In a belt drive, this piece sits under a 6 mm plate and holds the idler's axle, which an M5 screw clamps from above through a slot 16.5 mm long and 8.5 mm wide. Take the screw's axis and the plate's underside as datum: the belt pulls the axle along the slot with up to 350 N, and an M4 jack screw lies on the slot's line, 4 mm below the plate. On two drives of each machine the jack screw draws the piece from an anchor whose near face is 19 mm from the axis, and its tip reaches to 7 mm from the axis; on the third it pushes from the opposite side, with its tip at 8 mm. The yearly need is 600, all alike if possible.

One piece can serve both ways of tensioning if one end is tapped and the other is plain. I saw it from 16 by 8 mm bar of 6061, 22 mm long, so only drilling and tapping in a jig remain.

The 16 mm width bridges the 8.5 mm slot and leaves 3.75 mm bearing on each side. The M5 thread runs through the full 8 mm, 1.6 diameters, which suits aluminium.

The plain end is 8 mm from the axis, where the pushing screw meets it. The other end is 14 mm away, so the drawing screw has 7 mm of thread in it and 5 mm of room is left before the anchor. That M4 hole is 9.5 mm deep. It stops 2 mm short of the M5 thread, or 1 mm at the drill's point, so it can't go deeper. A bottoming tap leaves the last two pitches, 1.4 mm, without full thread, so of the 2.5 mm ahead of the drawing screw's tip about 1.1 mm is sure take-up. If a belt needs more, each small M4 washer under that screw's head, 8 mm across and 0.5 mm thick, adds 0.5 mm. The usual washer is 9 mm across and would foul the plate, 4 mm above the screw's axis.

The part in CadQuery (millimetres):

```python
"""Tension slider."""

import cadquery as cq

SLIDER = (22, 16, 8)

l, w, t = SLIDER
slider = (
    cq.Workplane("XY", origin=(-w / 2, 0, -t))
    .box(l, w, t, centered=(False, True, False))
    .faces(">Z")
    .workplane(origin=(0, 0, 0))
    .hole(5)
    .faces(">X")
    .workplane(origin=(0, 0, -t / 2))
    .hole(4, 9.5)
)

result = slider
```
